A 1.15 kg netbook rests loose on a robot's deck, and two of these pieces a year keep it from sliding off the front when the robot hits something, with about 20 N on each. From an M3 screw hole at the underside of the 5 mm deck, the deck's curved edge passes 3.5 to 20 mm ahead and the netbook's front is 21 mm ahead, from 13 to 17 mm up, or 25 with its lid shut. To be taken off by hand it must first slide 6 mm forward, then lift; the pieces should hide as little of it as possible.

An angle bracket does this: a foot under the deck and an upstand in front of it. Clear acrylic hides the least. It is laser-cut flat from 3 mm sheet, heated along a line and bent over a form to a 3 mm inside radius.

The upstand's inner face is 30 mm ahead of the screw. That leaves the netbook 9 mm, enough for the 6 mm slide with some to spare, and it also clears the deck's edge. It rises 38 mm above the deck's underside, well past the shut lid, so the netbook can't ride over it.

At 20 N on the upper edge of the shut lid, the foot sees about 20 × 26.5 = 530 N mm. Through the 3.6 mm hole, a 25 mm strip has a section modulus of 32 mm³, which gives about 17 MPa. That is fine for a brief knock. The free corners are rounded to 3 mm for the hands that reach past them.

The part in FreeCAD (millimetres):

```python
"""Netbook stop.

The origin is the outer corner of the bend, in the middle of the width; -y is ahead. The foot's top, at z = 3, lies against the deck's underside, and its screw hole is at y = 33.
DECK_TOP and STOP_TOP are heights above the floor; STOP_Y and STOP_SCREW_Y are measured from the robot's axle.
"""

import math

import FreeCAD as App
import Part
from FreeCAD import Vector

SHEET, THIN = 5, 3  # extruded sheet, ISO 7823-2: within 5%
DECK_TOP = 238
DECK_Z = DECK_TOP - SHEET
HOLE_M3 = 3.6
STOP_W = 25
STOP_Y = -146
STOP_TOP = 271
STOP_SCREW_Y = -113
STOP_FOOT = 44


def hot_bent(first, second, thickness):
    """Two flat legs and the quarter bend between them, of one thickness inside radius.
    The first lies on z = 0 toward +y, the second stands on y = 0 toward +z; both faces are drawn from that outer corner."""
    reach = 2 * thickness
    lying = first.extrude(Vector(0, 0, thickness))
    upright = second.rotated(Vector(0, 0, 0), Vector(1, 0, 0), 90)
    standing = upright.extrude(Vector(0, thickness, 0))
    width = min(first.Edges, key=lambda e: e.CenterOfMass.y).Length

    x = -width / 2
    outer = reach - reach * math.sqrt(0.5)
    inner = reach - thickness * math.sqrt(0.5)
    profile = Part.Wire([
        Part.Arc(Vector(x, 0, reach), Vector(x, outer, outer), Vector(x, reach, 0)).toShape(),
        Part.LineSegment(Vector(x, reach, 0), Vector(x, reach, thickness)).toShape(),
        Part.Arc(Vector(x, reach, thickness), Vector(x, inner, inner), Vector(x, thickness, reach)).toShape(),
        Part.LineSegment(Vector(x, thickness, reach), Vector(x, 0, reach)).toShape(),
    ])
    bend = Part.Face(profile).extrude(Vector(width, 0, 0))
    return bend.multiFuse([lying, standing]).removeSplitter()


def leg_face(width, length, thickness, corner, spots=(), d=HOLE_M3):
    """A leg from the end of the bend to length, with round corners and holes."""
    x, y = width / 2, 2 * thickness
    cx, cy = x - corner, length - corner
    m = corner * math.sqrt(0.5)
    face = Part.Face(Part.Wire([
        Part.LineSegment(Vector(-x, y, 0), Vector(x, y, 0)).toShape(),
        Part.LineSegment(Vector(x, y, 0), Vector(x, cy, 0)).toShape(),
        Part.Arc(Vector(x, cy, 0), Vector(cx + m, cy + m, 0), Vector(cx, length, 0)).toShape(),
        Part.LineSegment(Vector(cx, length, 0), Vector(-cx, length, 0)).toShape(),
        Part.Arc(Vector(-cx, length, 0), Vector(-cx - m, cy + m, 0), Vector(-x, cy, 0)).toShape(),
        Part.LineSegment(Vector(-x, cy, 0), Vector(-x, y, 0)).toShape(),
    ]))
    for sx, sy in spots:
        hole = Part.Face(Part.Wire(Part.makeCircle(d / 2, Vector(sx, sy, 0))))
        face = face.cut(hole).Faces[0]
    return face


def stop_legs():
    return leg_face(STOP_W, STOP_FOOT, THIN, 3, [(0, STOP_SCREW_Y - STOP_Y)]), leg_face(STOP_W, STOP_TOP - DECK_Z + THIN, THIN, 3)


result = hot_bent(*stop_legs(), THIN)
Part.show(result)
```
